A battery holder has to stand above the flat PVC deck of a toy car, because the front tyre comes up through the deck beneath it. Design what goes between them.

Take the 2.2 mm locating hole in the deck as datum. The holder's flat underside, 13 mm wide, reaches from 37.5 mm ahead of it to 13.5 mm behind. The tyre stands 2.5 mm above the deck and needs at least 1 mm of air. Its slot ends 17 mm ahead of the datum, and a 1.5 mm lead crosses the deck just behind the slot. Switch pins start 4.3 mm to the left.

The holder's M2 × 6 screw stands over the datum, its head bearing 0.95 mm above the holder's underside. Its tip should enter the 1 mm deck, to place the holder. A thumb presses cells in with 10 N, about 25 mm ahead of the datum. We build 1,000 cars a year, used indoors.

Two limits set the height. The tyre and its air gap need at least 3.5 mm; the screw reaches 5.05 mm below the holder, so anything above 5 mm would keep its tip out of the deck. At 4 mm the tyre has 1.5 mm of air and the tip enters by 1 mm.

I saw the block from 7 × 4 mm PVC bar, which solvent cement bonds to the deck. Half of 7 mm leaves 0.8 mm to the switch pins. The 18 mm length starts 12.5 mm ahead of the screw, which leaves 4.5 mm behind the slot for the lead.

The thumb acts about 22 mm from the block's middle: 10 N × 22 mm / (7 × 18²/6) gives 0.6 MPa on the joint, little for cemented PVC.

The hole is drilled and tapped M2 in a jig, through the full 4 mm, so the screw needs no nut.

CAD program (CadQuery, mm):

```python
"""Riser."""

import cadquery as cq

SCREW_D = 2
RISER_W = 7
RISER_H = 4
RISER_L = 18
RISER_FRONT = 15
HOLDER_L = 51
HOLDER_FRONT = -10
HOLDER_PITCH = 24  # between the two screw holes moulded in its floor
HOLDER_Y = HOLDER_FRONT + HOLDER_L / 2
HOLDER_SCREW_Y = HOLDER_Y + HOLDER_PITCH / 2  # the rear hole; the front one lies over the wheel and stays empty

riser = (
    cq.Workplane("XY", origin=(0, RISER_FRONT - HOLDER_SCREW_Y, 0))
    .box(RISER_W, RISER_L, RISER_H, centered=(True, False, False))
    .faces(">Z")
    .workplane(origin=(0, 0, RISER_H))
    .hole(SCREW_D)
)

result = riser
```
